A rolling joint in a robot's arm needs a solid stop at each end of its travel, two per robot and 800 a year. The stop stands radially on the moving half, a light-alloy casting.

- The casting has a bored seat, 22 mm across and 4 mm deep, with an M8 thread 15 mm deep in its floor.
- At the end of travel a urethane buffer, 25 mm across, meets the stop from the side. It bears from about 3 to 14 mm above the casting's surface.
- The drive's peak of 870 N m acts at about 130 mm from the joint's axis: 6.7 kN.
- Welding dust and spatter; it is always exposed.
- It must be replaceable from outside.

A blow of 6.7 kN sideways should not shear the screw. So the dog is a plain round peg, 21.94 mm across, that fills the 22 mm seat. The seat's wall takes the push on the 3.5 mm above the foot's chamfer, at 6,700 / (22 × 3.5) = 87 MPa on average, while the 9 mm hole keeps the M8 screw clear. The screw only clamps the dog down and stops it tipping.

It is 18 mm long, so 14 mm stands out and covers the height where the buffer bears. Being round, it needs no setting of its angle.

I turn it from C45 bar and paint the part that stands out against rust. The lowest 4 mm, the foot's face and the counterbore's floor are masked and stay bare: a coat 0.05 mm thick would add 0.1 mm to the diameter, and the seat leaves only 0.06 mm. Under the screw head, paint would creep and slacken the screw. A counterbore, 13.5 mm across and 4 deep, sinks the screw head halfway. One screw from outside changes it.

The model, in CadQuery:

```python
"""Stop dog. Its foot, on the seat's floor, is at z = 0; the casting's surface is at z = 4."""

import cadquery as cq

CLEAR = {3: 3.4, 4: 4.5, 5: 5.5, 6: 6.6, 8: 9, 10: 11, 12: 13.5, 16: 18}
PLAY = 0.06
DOG = (22, 18, 4)

head = 13.5
edge = 0.5

part = (
    cq.Workplane("XY")
    .circle((DOG[0] - PLAY) / 2)
    .extrude(DOG[1])
    .faces(">Z")
    .workplane()
    .cboreHole(CLEAR[8], head, DOG[2])
)

# a chamfer on every corner that stands out: all but the one around the counterbore's floor
result = (
    part.edges("%CIRCLE")
    .filter(lambda e: abs(e.Center().z - (DOG[1] - DOG[2])) > 0.01 or e.radius() < head / 2 - 0.01)
    .chamfer(edge)
)
```
